The rear end of a model car's body needs a panel that stiffens its 1 mm skin and carries a few fittings. Measure from the centre plane and the skin's inside top. The skin is 69.3 mm wide inside with 7 mm corners and 28 mm deep. M2 screws enter through each side, 16 and 24 mm down and 3 mm from the skin's rear edge. A 6 mm steering column, rising rearward at 40 degrees, crosses the plane of these screws 17.4 mm to the right and 15.9 mm down; the body is lowered over it during assembly. A plastic sleeve, 12 mm in diameter and 6 mm long, guides motor leads 12 mm to the left, 16.5 mm down. A mirror's arm needs M2 threads 21 and 28 mm to the left, 8 mm down. 400 a year; handling loads only.

The side screws need threads in the panel's edge, so it has to be a plate, not a sheet. At 6 mm, an M2 thread in the middle of the edge keeps 2 mm of metal on each side, and the sleeve is held over its whole length. I laser cut it from 6061, drill and tap it, and anodise it black.

It is 69 mm wide, leaving 0.15 mm to the skin at each side. The top stays 0.4 mm low, because a folded skin may come out slightly shallow.

The column passes through an 8 mm slot that is open at the bottom, so the finished body can come straight down over it. Its closed end lies 7 mm below the skin's top, which leaves room for the sloping column to climb about 5 mm within the plate's thickness. The sleeve's hole is 12.2 mm for a glued fit, and the mirror's two threads go right through.

The model, in CadQuery:

```python
"""Dash.

x runs to the left from the centre plane, y up and z forward.
The skin's inside top is at y = 70, and its rear edge at z = 230.
"""

import cadquery as cq

SIDES = (-1, 1)
PITCH = {1.6: 0.35, 2: 0.4, 2.5: 0.45, 3: 0.5, 4: 0.7, 10: 1.5}
BRACKET_X = 26.5
MITRE_BACK = 9
COLUMN_D = 6
SHEET = 1
BONNET_X = 33.5
BONNET_Y = 69
BONNET_R = 6
DASH_Z = 230
DASH_T = 6
COWL_Y = 42
MIRROR_Y = 62
RELIEF = 0.4
LEAD_HOLE = (12, 53.5)
BUSH_D = 12

APEX_X = 0.1 + MITRE_BACK - BRACKET_X
DASH_X = BONNET_X + SHEET
DASH_BOLTS = [(y, DASH_Z + DASH_T / 2) for y in (46, 54)]
ARM_BOLTS = [(x, MIRROR_Y) for x in (21, 28)]


def tapped(side, d, depth):
    """Blind threads into one side of the dash, with the tapping drill run on."""
    face = cq.Workplane("YZ", origin=(side * DASH_X, 0, 0)).pushPoints(DASH_BOLTS)
    thread = face.circle(d / 2).extrude(-side * depth)
    drill = face.circle((d - PITCH[d]) / 2).extrude(-side * (depth + 2 * PITCH[d]))
    return thread.union(drill)


base = cq.Workplane("XY", origin=(0, 0, DASH_Z))

dash = (
    cq.Workplane("XY", origin=(0, COWL_Y, DASH_Z))
    .box(2 * DASH_X, BONNET_Y + SHEET - RELIEF - COWL_Y, DASH_T, centered=(True, False, False))
    .edges("|Z and >Y")
    .fillet(BONNET_R + SHEET)
)

# the steering column passes here
dash = dash.cut(
    base.moveTo(APEX_X, (30 + 59) / 2)
    .slot2D(59 - 30 + COLUMN_D + 2, COLUMN_D + 2, 90)
    .extrude(DASH_T)
)

# holds the sleeve that guides the motor's leads
dash = dash.cut(base.moveTo(*LEAD_HOLE).circle((BUSH_D + 0.2) / 2).extrude(DASH_T))

for s in SIDES:
    dash = dash.cut(tapped(s, 2, 5))

dash = dash.cut(base.pushPoints(ARM_BOLTS).circle(2 / 2).extrude(DASH_T))

result = dash
```
